To clean a pool floor, a small pump must move at least 2,400 L/h at 2,600 rpm, with no more than 0.046 N m from its motor; this is its rotor, turning clockwise seen from the motor. Heights run up from the pump chamber's floor, which has a Ø18 inlet on the axis: the roof is at 16.1 mm, and the spiral wall round the rotor starts at radius 22. The motor's Ø3.17 shaft comes down through the roof and ends at −0.9, with a flat that leaves 2.7 mm from 12.6 downward and a retaining clip whose upper face is at 0.8. The water is chlorinated and carries fine grit, and the yearly need is 60,000.

A radial rotor of Ø36 has a tip speed of π × 0.036 × 43.3 = 4.9 m/s at 2,600 rpm. I expect about 2,500 L/h and 0.037 N m from it, to be tested in a tank. Six vanes, 2 mm thick at the top and 1.5 mm at the foot, trail the rotation, which limits the rise in torque as the flow grows. A 1.8 mm shroud closes them on the motor's side; below they are open to the inlet. Roof and floor are each 0.8 mm away.

The D-shaped bore drives on the flat. At 46 N mm, over half its 2.25 mm width and about 10 mm of length, the peak pressure is some 10 MPa, which polypropylene stands. Flat shoulder and clip hold the rotor lengthwise; the bore is 0.03 mm tight only to take out play.

It is injection moulded in one piece and parted under the shroud, so vanes and hub draw straight.

The model, in CadQuery:

```python
"""Impeller. Heights run from the pool's floor; the pump chamber's floor, the brief's zero, is at 124.4."""

import math
import cadquery as cq

DRAFT = 1
SKIN = 2.4
CASING_Z = 122
PLATE_Z = 140.5
IMPELLER_R = 18
VANES = 6
SHROUD_T = 1.8
VANE = [(7.5, 0), (13.5, 24), (IMPELLER_R - 1.1, 33)]  # (radius, angle)
SHAFT_D = 3.17
SHAFT_FLAT = 2.7
SHAFT_SHOULDER = 137
IMPELLER_Z, BORE_LEAD = CASING_Z + SKIN + 0.8, 1.3


def tan(degrees):
    return math.tan(math.radians(degrees))


def polar(radius, degrees):
    return radius * math.cos(math.radians(degrees)), radius * math.sin(math.radians(degrees))


def turned(profile):
    """A profile of (radius, z) revolved about the upright axis."""
    return cq.Workplane("XZ").polyline(profile).close().revolve(360, (0, 0, 0), (0, 1, 0))


# Turns clockwise seen from above; the shaft's flat drives it, and it sits between the flat's shoulder and a clip
top, foot = PLATE_Z - 0.8, IMPELLER_Z
impeller = turned([(0, foot), (3.1, foot), (3.5, foot + 1.5), (3.7, top - SHROUD_T), (IMPELLER_R, top - SHROUD_T), (IMPELLER_R, top), (0, top)])

start, middle, end = (polar(*p) for p in VANE)
vane = (
    cq.Workplane("XY", origin=(0, 0, top - 1))
    .moveTo(*start)
    .threePointArc(middle, end)
    .offset2D(1)
    .extrude(foot - top + 1, taper=DRAFT)
)
for k in range(VANES):
    impeller = impeller.union(vane.rotate((0, 0, 0), (0, 0, 1), k * 360 / VANES))

bore = cq.Workplane("XY", origin=(0, 0, foot)).circle((SHAFT_D - 0.03) / 2).extrude(top - foot)
flat = cq.Workplane("XY", origin=(SHAFT_FLAT - SHAFT_D / 2 + 1, 0, foot)).box(2, 4, top - foot, centered=(True, True, False))

# The lead-in
lead_r, lead_top, lead_foot = (SHAFT_D + 0.3) / 2, SHAFT_SHOULDER - 0.1, SHAFT_SHOULDER - BORE_LEAD
lead = turned([
    (0, lead_foot),
    (lead_r - (lead_top - lead_foot) * tan(25), lead_foot),
    (lead_r, lead_top),
    (lead_r - (top - lead_top) * tan(DRAFT), lead_top),
    (lead_r, top),
    (0, top),
])

result = impeller.cut(bore.cut(flat).union(lead))
```
